Beside the pilot's knees in an open one-man aircraft, a sloping deck rail needs a support at its rear end. This short post stands on the frame's lower rail and holds it.

With y aft and z up from the floor under the cross beam, in mm:

- The lower rail is 30 wide. Its top face passes through (−70, 322) and (−100, 333).
- The deck rail is 30 square and falls forward at 15.5°. Its upper edge starts at (−70, 417).
- Side faces are flush with both rails, as sheets are welded along them.
- The pilot may put 900 N on the deck when climbing in.
- Two per aircraft, 40 a year, joined by hand welding.

Strength hardly matters here: 30 × 30 × 2 tube has 224 mm² of metal, so 900 N is 4 MPa. The joints decide. A 30 mm square section is flush with the rail below and the same size as the one it carries, so a single mitre closes the corner and leaves no open tube end to collect water.

The turn from upright to the falling deck rail is 105.5°, which makes the mitre 52.75° off square. That steep cut also gives a weld face about 50 mm long. The foot is cut at 20.3° to sit on the sloping rail. The post ends up 95 mm long at the back and 45 mm at the front. It is 6061-T6 like the rails it is welded to, sawn at both ends and otherwise plain.

The model, in OpenSCAD:

```openscad
// Knee post, drawn lying down: the origin is in the middle of its sloping foot, x runs up the post and z points aft.

$fn = 96;

ARM = 60;
FRAME_DEPTH = 60;
WALL = 2;
TUBE_30 = [30, 30, WALL];
ARM_Z = 1125;
ROOF_Z = ARM_Z - ARM / 2;
RECLINE = 35;
PILLAR_TOP = [1053, ROOF_Z];
HEEL_Z = 100;
KNEE = [-135, 282];
DECK_START = [-70, 417];
DECK_SLOPE = 15.5;
HEEL = [PILLAR_TOP[0] - (ROOF_Z - HEEL_Z) * tan(RECLINE), HEEL_Z];

RAIL_SLOPE = (HEEL[1] - KNEE[1]) / (HEEL[0] - KNEE[0]);
MITRE_SLOPE = (1 + sin(DECK_SLOPE)) / cos(DECK_SLOPE);
POST_Y = DECK_START[0] - TUBE_30[1] / 2;
eps = 1;

// Height of the lower rail's upper face at that y.
function rail_top(y) = KNEE[1] + (y - KNEE[0]) * RAIL_SLOPE + FRAME_DEPTH * sqrt(1 + pow(RAIL_SLOPE, 2));

// Height of the mitre between the post and the deck rail at that y.
function mitre(y) = DECK_START[1] + (y - DECK_START[0]) * MITRE_SLOPE;

// A length of square tube along x, its ends sloping from fore to aft.
module sawn(section, length, start_slope, end_slope) {
    half = section[1] / 2;
    low = -half * abs(start_slope) - eps;
    high = length + half * abs(end_slope) + eps;
    difference() {
        rotate([90, 0, 0])
            linear_extrude(height = section[0], center = true)
                polygon([
                    [-half * start_slope, -half],
                    [length - half * end_slope, -half],
                    [length + half * end_slope, half],
                    [half * start_slope, half]
                ]);
        translate([low, -section[0] / 2 + section[2], -half + section[2]])
            cube([high - low, section[0] - 2 * section[2], section[1] - 2 * section[2]]);
    }
}

sawn(TUBE_30, mitre(POST_Y) - rail_top(POST_Y), RAIL_SLOPE, MITRE_SLOPE);
```
